- Hangs a drone's payload from soft mounts under the body. Datum: plate centre.
- Mounts: six, at x -80, 0 and 80, y ±45. Each has two silicone halves that grip the plate from above and below, with 20 mm faces. Their 10 mm necks, 1 mm long each, meet inside it.
- Underneath: a rail block, 90 x 60 mm, with M4 threads at x ±36, y ±25.5. The tip of one more M4 screw rises 2 mm above the block at x -39, y 0.
- Load: 8 kg, taken at 3 g as 235 N, shared by the mounts.
- Outdoors; every gram counts. 60 a year.

The two necks of each mount fill 2 mm, so the plate is 2 mm sheet. It is routed from 7075, which needs no tooling at 60 a year.

The outline is 184 x 114 mm. That leaves 12 mm from the outer mounts' axes to the edge, so their 20 mm faces are fully backed. Each mount sits in a 10 mm hole.

Material is kept only between the mounts and the rail block. Bites at both ends and along both sides, with a 56 x 30 mm window in the middle, leave an arm to each corner. The arm's narrowest neck is about 15.6 mm wide. One sixth of 235 N, 39 N, acts about 21.5 mm from it: 840 N mm on 10.4 mm³, or some 80 MPa.

The block's four screws pass 4.5 mm holes, and a fifth hole clears the screw tip at x -39. All inner corners have radii of at least 6 mm, for the cutter and against cracks.

The part in build123d (millimetres):

```python
"""Payload plate."""

from build123d import *

CLEAR = {2.5: 2.9, 3: 3.4, 4: 4.5, 5: 5.5}
PLATE = 2
DAMPERS = [(x, y) for x in (-80, 0, 80) for y in (-45, 45)]
PAYLOAD_PLATE = (184, 114, PLATE)
DAMPER_NECK = 10
RECEIVER_SCREWS = [(x, y) for x in (-36, 36) for y in (-25.5, 25.5)]
STOP_X = -39


def quartered(points):
    return [(a * x, b * y) for x, y in points for a in (1, -1) for b in (1, -1)]


length, width, thickness = PAYLOAD_PLATE
with BuildPart() as plate:
    with BuildSketch():
        RectangleRounded(length, width, 12)
        with Locations(*quartered([(40, width / 2)])):
            RectangleRounded(54, 44, 10, mode=Mode.SUBTRACT)
        with Locations((length / 2, 0), (-length / 2, 0)):
            RectangleRounded(70, 44, 14, mode=Mode.SUBTRACT)
        RectangleRounded(56, 30, 6, mode=Mode.SUBTRACT)
        for d, holes in ((CLEAR[4], [*RECEIVER_SCREWS, (STOP_X, 0)]), (DAMPER_NECK, DAMPERS)):
            with Locations(*holes):
                Circle(d / 2, mode=Mode.SUBTRACT)
    extrude(amount=thickness)

result = plate.part
```
